The forearm carries a robot's wrist on the output of its roll reducer. Datum: reducer output face and roll axis.

- Reducer: 85 mm spigot standing out 4 mm; twelve M4 screws come through it on a 102 mm circle
- A fixed tube, 25 mm outside, enters 19 mm along the axis; seal against it with a 25 × 35 × 7 shaft seal
- Wrist face at 280 mm: 94 mm centring recess, with 3 mm depth for you; twelve M4 threads on a 105 mm circle, set 15° from the reducer's screws; a slot for a 4 mm dowel at 52.5 mm radius
- A 4 mm gauge pin marks zero at the rear rim, 60 mm radius, opposite the dowel and in line with a reducer screw

An 8 mm cable bundle twists along the axis. Design for 450 N m bending and 125 N m torsion. Every gram loads the shoulder. Water jets outside; the wrist is fitted before the reducer. 400 a year.

Low weight and a hollow centre point to an aluminium tube. It is A356, sand-cast lying round a core, and turned at both ends.

The tube grows from 92 to 95 mm outside, with a 5.5 mm wall. At the thin end the section modulus is 30,500 mm³, so 450 N m gives 15 MPa.

The rear flange is 120 mm across and 11 mm thick, tapped for the reducer's screws. Behind its 85 mm recess, a web holds the shaft seal and leaves a 30 mm opening round the tube.

The front collar is 116 mm across and 17 mm thick, with a 3 mm spigot that centres the wrist. The dowel only sets the angle.

The collar's screws go in from behind, where the rear flange would block them. Twelve 7.5 mm holes in that flange, in line with them, pass the 7 mm heads and a long bit. A notch 4 mm wide in the rim takes the gauge pin.

The model, in CadQuery:

```python
"""Forearm."""

import math
import cadquery as cq


def polar(r, angle, u=0, v=0):
    return (u + r * math.cos(math.radians(angle)), v + r * math.sin(math.radians(angle)))


def ring(d, count, first=0, at=(0, 0)):
    return [polar(d / 2, first + 360 * k / count, *at) for k in range(count)]


CLEAR = {3: 3.4, 4: 4.5, 5: 5.5, 6: 6.6, 8: 9, 12: 13.5}
DRILL_POINT = 140
FIT = 0.04  # comes off a spigot that sits in an H7 seat
WRIST_ZERO_PIN = 4
FOREARM = 650
HOLLOW_OUT = 45
HOLLOW_OUT_SPIGOT = 85
HOLLOW_OUT_RING = ring(102, 12)
J4_UNIT_X = 120
BOSS_R = 60
DOWEL = (4, 12)
TUBE_D = 25
NECK_X, COLLAR_X = J4_UNIT_X + HOLLOW_OUT, -205  # along the roll axis: reducer's output face from the elbow's axis; wrist face from the wrist's centre
NECK_L = FOREARM + COLLAR_X - NECK_X
NECK_R, NECK_WALL, NECK_FLANGE = (46, 47.5), 5.5, 11
COLLAR_R, COLLAR_T, COLLAR_SPIGOT, COLLAR_RING = 58, 17, 94, ring(105, 12, 15)
TUBE_SEAL, TUBE_SEAL_Z = (TUBE_D, 35, 7), 5
SPIGOT_H = 3
COLLAR_DOWEL = polar(52.5, 180)


def rims(*places):
    """Picks the circular edges about the roll axis that have these radii and heights."""
    return lambda e: e.geomType() == "CIRCLE" and any(
        abs(e.radius() - r) < 1e-3 and abs(e.Center().z - z) < 1e-3 for r, z in places
    )


NECK_WEB = TUBE_SEAL_Z + TUBE_SEAL[2] + 3
SPIGOT_R = COLLAR_SPIGOT / 2 - FIT / 2
NECK_PROFILE = [
    (HOLLOW_OUT_SPIGOT / 2, 0),
    (BOSS_R, 0),
    (BOSS_R, NECK_FLANGE),
    (NECK_R[0], NECK_FLANGE),
    (NECK_R[1], NECK_L - COLLAR_T),
    (COLLAR_R, NECK_L - COLLAR_T),
    (COLLAR_R, NECK_L),
    (SPIGOT_R, NECK_L),
    (SPIGOT_R, NECK_L + SPIGOT_H),
    (NECK_R[1] - NECK_WALL, NECK_L + SPIGOT_H),
    (NECK_R[0] - NECK_WALL, NECK_WEB),
    (15, NECK_WEB),
    (15, NECK_WEB - 3),
    (TUBE_SEAL[1] / 2, NECK_WEB - 3),
    (TUBE_SEAL[1] / 2, TUBE_SEAL_Z),
    (HOLLOW_OUT_SPIGOT / 2, TUBE_SEAL_Z),
]

forearm = (
    cq.Workplane("YZ")
    .polyline(NECK_PROFILE)
    .close()
    .revolve(360, (0, 0), (0, 1))
    .edges()
    .filter(rims((BOSS_R, NECK_FLANGE)))
    .fillet(3)
    .edges()
    .filter(rims((NECK_R[0], NECK_FLANGE), (NECK_R[1], NECK_L - COLLAR_T)))
    .fillet(1)
    .edges()
    .filter(rims((COLLAR_R, NECK_L - COLLAR_T)))
    .fillet(1.5)
    .edges()
    .filter(rims((NECK_R[0] - NECK_WALL, NECK_WEB)))
    .fillet(4)
    .edges()
    .filter(
        rims(
            (HOLLOW_OUT_SPIGOT / 2, 0),
            (BOSS_R, 0),
            (COLLAR_R, NECK_L),
            (SPIGOT_R, NECK_L + SPIGOT_H),
            (TUBE_SEAL[1] / 2, TUBE_SEAL_Z),
        )
    )
    .chamfer(0.5)
)

zero_notch = (
    cq.Workplane("XY")
    .center(BOSS_R, 0)
    .rect(WRIST_ZERO_PIN, WRIST_ZERO_PIN)
    .extrude(NECK_FLANGE)
)

rear = cq.Workplane("XY").pushPoints(HOLLOW_OUT_RING).circle(4 / 2).extrude(NECK_FLANGE)

# a long bit reaches the collar's screws through them
driver = cq.Workplane("XY").pushPoints(COLLAR_RING).circle(7.5 / 2).extrude(NECK_FLANGE)

collar = (
    cq.Workplane("XY", origin=(0, 0, NECK_L - COLLAR_T))
    .pushPoints(COLLAR_RING)
    .circle(CLEAR[4] / 2)
    .extrude(COLLAR_T)
)

# reamed to 7 deep, drilled 1 deeper
core = (DOWEL[0] - 0.2) / 2
dowel = (
    cq.Workplane("XZ", origin=(*COLLAR_DOWEL, NECK_L))
    .polyline(
        [
            (0, 0),
            (DOWEL[0] / 2, 0),
            (DOWEL[0] / 2, -7),
            (core, -7),
            (core, -8),
            (0, -8 - core / math.tan(math.radians(DRILL_POINT / 2))),
        ]
    )
    .close()
    .revolve(360, (0, 0), (0, 1))
)

result = forearm.cut(zero_notch).cut(rear).cut(driver).cut(collar).cut(dowel)
```
